The hollow shaft on which a robot's forearm rolls joins the forearm to a belt pulley behind the elbow. Along its axis x, two 45 x 58 x 7 mm bearings lie at -36 to -29 and 31 to 38 mm. The pulley's own 45 mm journal fills the rear bearing as far as x = -33, and brings two 4 mm dowels on a 36 mm circle and four M3 screws on 30 mm. The forearm's seat, 48.65 mm wide, ends at x = 45. Both neighbours have a 20 mm way for a wire bundle that twists through ±135°. The shaft passes 3.2 N m at stall and bears 5 N m of bending from the forearm's weight. The arm works dry, and 20 shafts are needed yearly.

Stress is low: with its screw pockets taken off, the section of 45 mm outside and 20 mm inside sees about 0.7 MPa from 5 N m. PETG is enough, even though the piece prints standing on its collar and bending pulls across the layers. Journal, collar and holes are then cut to size.

The journal runs in one diameter from x = -33 to 38, so both bearings are pressed over it from behind; at 45.04 mm it is 0.04 mm larger than their bore. A collar of 48.25 mm stops the front one and fits the forearm's seat. The rear end fills 4 mm of its bearing and leaves the rest to the pulley.

Two pressed dowels on a 36 mm circle drive the forearm, with 3.2 / (2 × 0.018) = 89 N each. Four M4 x 50 screws hold it; their heads sit deep in 8 mm pockets open to the rear, so they are tightened before the pulley goes on. Threaded inserts between them take the pulley's screws.

CAD program (build123d, mm):

```python
"""Spindle. The shaft's axis x is z here, from the same zero, with the forearm's end on top."""

import math
from dataclasses import dataclass, replace
from build123d import *

HERE, CUT = Location(), Mode.SUBTRACT
X = Vector(1, 0, 0)
Y = Vector(0, 1, 0)
SIDES = (-1, 1)
OVER = Rot(0, 180, 0)


def facing(origin, way, across=None):
    """A place whose z points along way."""
    return Plane(origin, x_dir=across or (Y if abs(Vector(way).X) > 0.9 else X), z_dir=way).location


def polar(radius, angle):
    return radius * math.cos(math.radians(angle)), radius * math.sin(math.radians(angle))


def circle(radius, angles, z=0, start=0):
    """Places on a circle, at the given angles or so many evenly spaced."""
    angles = [start + k * 360 / angles for k in range(angles)] if isinstance(angles, int) else angles
    return [Pos(*polar(radius, angle), z) for angle in angles]


def many(things):
    return things if isinstance(things, list) else [things]


@dataclass
class Fixing:
    """Screws whose heads bear on the seats, z pointing outward. Their heat-set inserts begin grip below.
    They only hold the pieces together: torque passes by dowels in reamed holes."""
    d: float
    length: float
    grip: float
    seats: list
    insert: float = 6
    sunk: bool = False

    def on(self, frames):
        return replace(self, seats=[frame * seat for frame in many(frames) for seat in self.seats])


ELBOW_OFFSET = 73.5
PRESS = 0.04
SNUG = 0.02
LEAD = 0.5  # lead-in chamfer of seats and spigots
SUNK_HEAD = 6.72
CLEARANCE = {2: 2.4, 3: 3.4, 4: 4.5, 6: 6.6}  # ISO 273, medium
COUNTERBORE = {2: 4.4, 3: 6.2, 4: 8, 6: 14}
BEARINGS = {  # bore, outside, width, grams
    "624": (4, 13, 5, 3), "688": (8, 16, 5, 4), "6801": (12, 21, 5, 6), "6802": (15, 24, 5, 7),
    "6806": (30, 42, 7, 24), "6808": (40, 52, 7, 33), "6809": (45, 58, 7, 40), "6811": (55, 72, 9, 83), "6814": (70, 90, 10, 135)}


@dataclass(frozen=True)
class Core:
    """What turns in a reducer. Heights are from the motor's flange."""
    name: str
    main_bearing: str
    cam_bearing: str
    throw: float
    collar: float
    floor: float
    ring: tuple
    lid: float
    face: float
    shoulder: float
    disc: float
    lip: float
    pins: int
    pin: tuple
    pin_circle: float
    hole: float
    screw: int
    screw_circle: float


SMALL = Core("Small", "6808", "6801", throw=1.2, collar=15, floor=6, ring=(13, 31), lid=39.5, face=40, shoulder=1.5, disc=6.5, lip=1.4,
             pins=6, pin=(3, 40), pin_circle=15.5, hole=7, screw=3, screw_circle=13)


@dataclass(frozen=True)
class Stage:
    """A belt from a reducer's pulley to one that lies centres away along -y. Idlers: at (±x, y), one on each of its sides."""
    axis: str
    length: int
    teeth: tuple
    centres: float
    idlers: tuple
    sides: tuple = SIDES

    @property
    def ratio(self):
        return self.teeth[1] / self.teeth[0]

    def idler_seats(self, belt):
        """Under each idler, with x pointing along its slot into the belt."""
        return [belt * Pos(side * self.idlers[0], self.idlers[1], -IDLER_DROP) * Rot(0, 0, 90 + 90 * side) for side in self.sides]


J4_STAGE = Stage("J4", 285, (26, 28), 73.2, (23, -34), sides=(1,))  # one idler tensions the near span
IDLER_DROP = 3
SHORT_DOWEL = (4, 10)
BAY_FRONT = 38
J4_BEARING = "6809"
SPINDLE_BORE = 20
SPINDLE_X = (-33, 45)
J4_DRIVE = facing((-97, 0, ELBOW_OFFSET - J4_STAGE.centres), X, -Y)
J4_FACE = J4_DRIVE.position.X + SMALL.face
J4_PULLEY_SCREWS = Fixing(3, 30, SPINDLE_X[0] - J4_FACE, [seat * OVER for seat in circle(15, 4, J4_FACE)])
SPINDLE_SCREWS = Fixing(4, 50, 44, [seat * OVER for seat in circle(16.2, 4, SPINDLE_X[1] - 44, 45)])
J4_PULLEY_DOWELS = circle(18, 2, SPINDLE_X[0], 20)
SPINDLE_DOWELS = circle(18, 2, SPINDLE_X[1], 90)


def boss(seats, d, z0, z1, mode=Mode.ADD):
    """A cylinder from z0 to z1 along the z of each seat."""
    with Locations(*[seat * Pos(0, 0, (z0 + z1) / 2) for seat in many(seats)]):
        Cylinder(d / 2, abs(z1 - z0), mode=mode)


def bore(seats, d, z0, z1):
    boss(seats, d, z0, z1, CUT)


def turned(profile, seat=HERE, mode=Mode.ADD):
    """A profile of (radius, z) revolved about the z of the seat."""
    with BuildPart(mode=Mode.PRIVATE) as ring:
        with BuildSketch(Plane.XZ):
            Polygon(*profile, align=None)
        revolve(axis=Axis.Z)
    add([place * ring.part for place in many(seat)], mode=mode)


def pocket(seat, d, mouth, floor):
    """A round pocket with a lead-in at its mouth."""
    lead = math.copysign(LEAD, floor - mouth)
    turned([(0, mouth), (d / 2 + LEAD, mouth), (d / 2, mouth + lead), (d / 2, floor), (0, floor)], seat, CUT)


def screw_holes(fixing, head_room=0):
    """The clearance holes of a fixing, counterbored head_room deep."""
    bore(fixing.seats, CLEARANCE[fixing.d], -fixing.grip - 0.3, 0)
    if fixing.sunk:
        turned([(0, 1), (SUNK_HEAD / 2, 1), (SUNK_HEAD / 2, 0), (0, -SUNK_HEAD / 2)], fixing.seats, CUT)
    if head_room:
        bore(fixing.seats, COUNTERBORE[fixing.d], 0, head_room)


def insert_hole(thread):
    return thread + 1


def insert_holes(fixing, spare=1):
    """The holes for a fixing's heat-set inserts, with room under the screw's tip."""
    bore(fixing.seats, insert_hole(fixing.d), -max(fixing.grip + fixing.insert, fixing.length) - spare, -fixing.grip + 0.3)


def dowel_hole(d, pressed):
    return d - PRESS / 2 if pressed else d + SNUG


def dowel_holes(seats, dowel, pressed):
    """Half of each dowel is pressed in behind its seat; the next piece is pushed onto the other half."""
    d, length = dowel
    pocket(seats, dowel_hole(d, pressed), 0, (length / 2 + LEAD) * (-1 if pressed else 1))


def journal(bearing):
    """The radius of the shaft in a bearing."""
    return (BEARINGS[bearing][0] + PRESS) / 2


def shoulders(bearing):
    """Radii of the shoulders for a bearing's inner and outer ring."""
    inside, outside = BEARINGS[bearing][:2]
    step = max(1.4, (outside - inside) / 8)
    return inside / 2 + step, outside / 2 - step


seat, collar, (rear, front) = journal(J4_BEARING), shoulders(J4_BEARING)[0], SPINDLE_X
with BuildPart() as spindle:
    turned([(0, rear), (seat - LEAD, rear), (seat, rear + LEAD), (seat, BAY_FRONT), (collar, BAY_FRONT), (collar, front - LEAD),
            (collar - LEAD, front), (0, front)])
    bore(HERE, SPINDLE_BORE, rear, front)
    dowel_holes(SPINDLE_DOWELS, SHORT_DOWEL, pressed=True)
    dowel_holes(J4_PULLEY_DOWELS, SHORT_DOWEL, pressed=False)
    screw_holes(SPINDLE_SCREWS, 40)
    insert_holes(J4_PULLEY_SCREWS)

result = spindle.part
```
